The upper lock of a gasketed steel door needs a cam that pulls the door shut. Seen from the front it starts pointing down and turns 90 degrees clockwise, to reach behind the body's rim on the left.

Datum is the lock's axis and the shoulder of its spindle. The shoulder is 12.3 in diameter. Beyond it stands a drive 10.3 across with flats 8 apart, 3.2 long, then an M6 screw with a washer of 11.8. The flats stand upright while the lock is open. The rim's edge is 44 from the axis, and its back face is level with the shoulder once the door is home; before that the door stands up to 1.8 proud. The lock's body has a fixed lug on the side away from the rim, 40 degrees wide, from radius 8 to 10.2, that can serve as a stop. The gasket loads the cam with 100 N. We need 2,000 a year.

A flat arm does the job, laser-cut from 3.42 mm S235. That is 0.2 mm more than the drive's length, so the screw clamps the cam and not the end of the spindle.

The arm reaches 57 mm, which puts 13 mm behind the rim. It is 18 mm wide. With 100 N at 50 mm from the axis, the section 8 mm out sees 100 x 42/35 = 120 MPa, about half the yield.

The door starts 1.8 mm proud, so the arm's leading corner has a ramp ground at 10 degrees on the face toward the rim. It rises 2.5 mm and leaves a 0.9 mm edge, which slips in behind the rim first.

The hub has a notch of 130 degrees. With the 40 degree lug in it, the cam turns exactly 90 and stops at both ends. The hole has 0.2 mm of play on the flats. The part is deburred and zinc plated.

The model, in OpenSCAD:

```openscad
// Lock cam. A ramp across its leading corner, on the face toward the rim, draws the door onto its gasket.
// Drawn locked, as seen from the front, with the lock's axis on z. The washer bears on z = 0, the spindle's shoulder on z = HEAVY.

$fn = 96;

HEAVY = 3.42;
STOP_ANGLE = 20;
STOP_R = 8.2;
SHAFT_FLATS = 8;
CAM_REACH = 57;
CAM_W = 18;
CAM_R = 7;
CAM_LAND = 0.9;
CAM_SLANT = 25;
LEAD_ANGLE = 10;
DRIVE_D = 10.3;
KNIFE_L = 74;
eps = 0.1;

module sector(radius, start, end) {
    steps = 48;
    polygon(concat(
        [[0, 0]],
        [for (i = [0:steps])
            let (a = start + (end - start) * i / steps)
            radius * [cos(a), sin(a)]]
    ));
}

module flatted(d, flats) {
    intersection() {
        circle(d = d);
        square([d + 2 * eps, flats], center = true);
    }
}

// What is ground off the upper face of an edge along x, with the metal at +y.
module lead_in(t, land) {
    rotate([90, 0, 90])
        linear_extrude(2 * KNIFE_L, center = true)
            polygon([
                [-eps, land / 2],
                [0, land / 2],
                [(t - land / 2) / tan(LEAD_ANGLE), t],
                [-eps, t]
            ]);
}

module strip(start, end, width, radius) {
    translate([(start + end) / 2, 0])
        offset(r = radius)
            square([end - start - 2 * radius, width - 2 * radius], center = true);
}

// The notch in its hub stops it after a quarter turn; turned over, it opens the other way.
module lock_cam_blank() {
    linear_extrude(HEAVY)
        difference() {
            union() {
                difference() {
                    union() {
                        circle(12);
                        strip(-CAM_REACH, -2, CAM_W, CAM_R);
                    }
                    sector(15, -90 - STOP_ANGLE, STOP_ANGLE);
                }
                circle(STOP_R - 0.5);
            }
            flatted(DRIVE_D + 0.3, SHAFT_FLATS + 0.2);
        }
}

difference() {
    lock_cam_blank();
    translate([CAM_R - CAM_REACH, CAM_W / 2 - CAM_R, CAM_LAND / 2])
        rotate(CAM_SLANT - 180)
            translate([0, -CAM_R, 0])
                lead_in(HEAVY, CAM_LAND);
}
```
